- Left and rear wall of an electronics box, 85 high and 83 wide. Slides on from behind; 300 a year.
- Datum: middle of the rear wall's outside, at floor level; x to the right seen from the front.
- Frame inside: 80 wide, M3 threads on the left at 16 and 105 ahead, heights 7 and 78. The box's front is 123 ahead.
- The right wall is a separate angle; its rear leg ends at x 30 and continues this wall flush.
- Rear: 15-pin D connector at x 4, height 65.9, jack screws 33.3 apart. Lamps of 3 mm at x −20.5, −26, −31.5, height 69.9. Tuning rods of 5 mm at x ±14, height 45.
- Left: M8 socket with a 10 mm thread, 17 ahead, height 31.
- An interlock lever presses on the rear wall at x −22.4, heights 17 to 20.6.
- Warm air must get out low at the rear; no opening there over 3.

Two walls and one bend make this an angle of 1.21 mm steel sheet, laser-cut and folded. It is powder coated only after the right wall is welded on at x 30, so the dressed seam disappears under the paint. The screw seats are masked, to earth the cover.

Over the 80 mm frame the finished cover leaves about 0.3 mm a side before paint, so that it can slide. The side wall runs 121 mm forward and stops 2 short of the box's front.

Every opening is cut in the flat. The connector gets a D-shaped window of 28 × 11 and two 3.2 holes. The tuning rods get 7 mm holes, so that they turn freely, the lamps 3.6 and the M8 socket 10.2.

The vents are 44 holes of 2.5 mm in four rows, pitch 5. The lever's contact line at x −22.4 falls on the solid strip between the columns at −20 and −25, so it presses on metal and not into a hole.

The part in OpenSCAD (millimetres):

```openscad
// Cover.

$fn = 96;

AXIS_Z = 45;  // source axis over the box's floor
BOX_END_Y = 214;
BOX_W = 83;
BOX_H = AXIS_Z + 40;
BOARD_HOLE = 3.2;
VENT_D = 2.5;
SHEET_T = 1.21;
COVER_Y = 93;
COVER_BEND_R = 0.8;
COVER_SEAM_X = 30;  // the cover is too deep a U for the brake: two angles, butt-welded and dressed
SIDE_SCREW_IN = 7;
COVER_HOLE = 3.6;
SIDE_SCREWS = [for (y = [109, 198], z = [BOX_H - SIDE_SCREW_IN, SIDE_SCREW_IN]) [y, z]];
REAR_VENT_Z = 26;
REAR_VENT_PITCH = 5;
REAR_VENTS = [11, 4];
BOARD_T = 1.6;
TRIMMER_X = 14;
TUNING_HOLE = 7;
CONTROL_POST_L = 10;
CONTROL_Z = BOX_H - SHEET_T - CONTROL_POST_L;  // solder side of the circuit board that carries the D connector and the lamps; they hang below it
DSUB_H = 12.5;
DSUB_JACKS = 33.3;
DSUB_WINDOW = [28, 11, 3];
DSUB_X = 4;
DSUB_Z = CONTROL_Z - BOARD_T - DSUB_H / 2;
LAMP_W = 4.6;
LAMP_HOLE = 3.6;
LAMPS_X = [-20.5, -26, -31.5];
LAMP_Z = CONTROL_Z - BOARD_T - LAMP_W / 2;
M8_Y = 197;  // the valve's socket
M8_Z = 31;
M8_HOLE = 10.2;
eps = 0.01;

// The outline of a D connector, wide side toward +y, flanks at 10 degrees.
module d_shape(wide, high, r) {
    narrow = wide - 2 * high * tan(10);
    offset(r) offset(delta = -r)
        polygon([
            [-narrow / 2, -high / 2], [narrow / 2, -high / 2],
            [wide / 2, high / 2], [-wide / 2, high / 2]
        ]);
}

// A rectangle from the origin with its upper left corner rounded.
module bend_outline(w, h, r) {
    hull() {
        translate([r, h - r]) circle(r);
        square([w, h - r]);
        translate([r, 0]) square([w - r, h]);
    }
}

// The section of a folded sheet, w and h over its outer faces.
module folded(w, h, thick = SHEET_T, inside = COVER_BEND_R) {
    difference() {
        bend_outline(w, h, inside + thick);
        translate([thick, -eps])
            bend_outline(w - thick + eps, h - thick + eps, inside);
    }
}

// Cuts a YZ outline through the left wall.
module cut_side() {
    translate([-BOX_W / 2 - eps, 0, 0])
        rotate([90, 0, 90])
            linear_extrude(SHEET_T + 2 * eps) children();
}

// Cuts an XZ outline through the rear wall.
module cut_rear() {
    translate([0, eps, 0])
        rotate([90, 0, 0])
            linear_extrude(SHEET_T + 2 * eps) children();
}

// The left wall with its part of the rear wall; the origin is the middle of the rear wall's lower outer edge.
module cover_wall() {
    difference() {
        translate([-BOX_W / 2, COVER_Y - BOX_END_Y, 0])
            linear_extrude(BOX_H)
                folded(COVER_SEAM_X + BOX_W / 2, BOX_END_Y - COVER_Y);
        cut_side()
            for (p = SIDE_SCREWS)
                translate([p[0] - BOX_END_Y, p[1]]) circle(d = COVER_HOLE);
    }
}

difference() {
    cover_wall();

    // valve socket
    cut_side()
        translate([M8_Y - BOX_END_Y, M8_Z]) circle(d = M8_HOLE);

    // D connector, lamps, tuning holes and vents
    cut_rear() {
        translate([DSUB_X, DSUB_Z]) {
            rotate(180) d_shape(DSUB_WINDOW[0], DSUB_WINDOW[1], DSUB_WINDOW[2]);
            for (side = [-1, 1])
                translate([side * DSUB_JACKS / 2, 0]) circle(d = BOARD_HOLE);
        }
        for (x = LAMPS_X)
            translate([x, LAMP_Z]) circle(d = LAMP_HOLE);
        for (x = [-TRIMMER_X, TRIMMER_X])
            translate([x, AXIS_Z]) circle(d = TUNING_HOLE);
        translate([0, REAR_VENT_Z])
            for (i = [0 : REAR_VENTS[0] - 1], j = [0 : REAR_VENTS[1] - 1])
                translate([
                    (i - (REAR_VENTS[0] - 1) / 2) * REAR_VENT_PITCH,
                    (j - (REAR_VENTS[1] - 1) / 2) * REAR_VENT_PITCH
                ])
                    circle(d = VENT_D);
    }
}
```
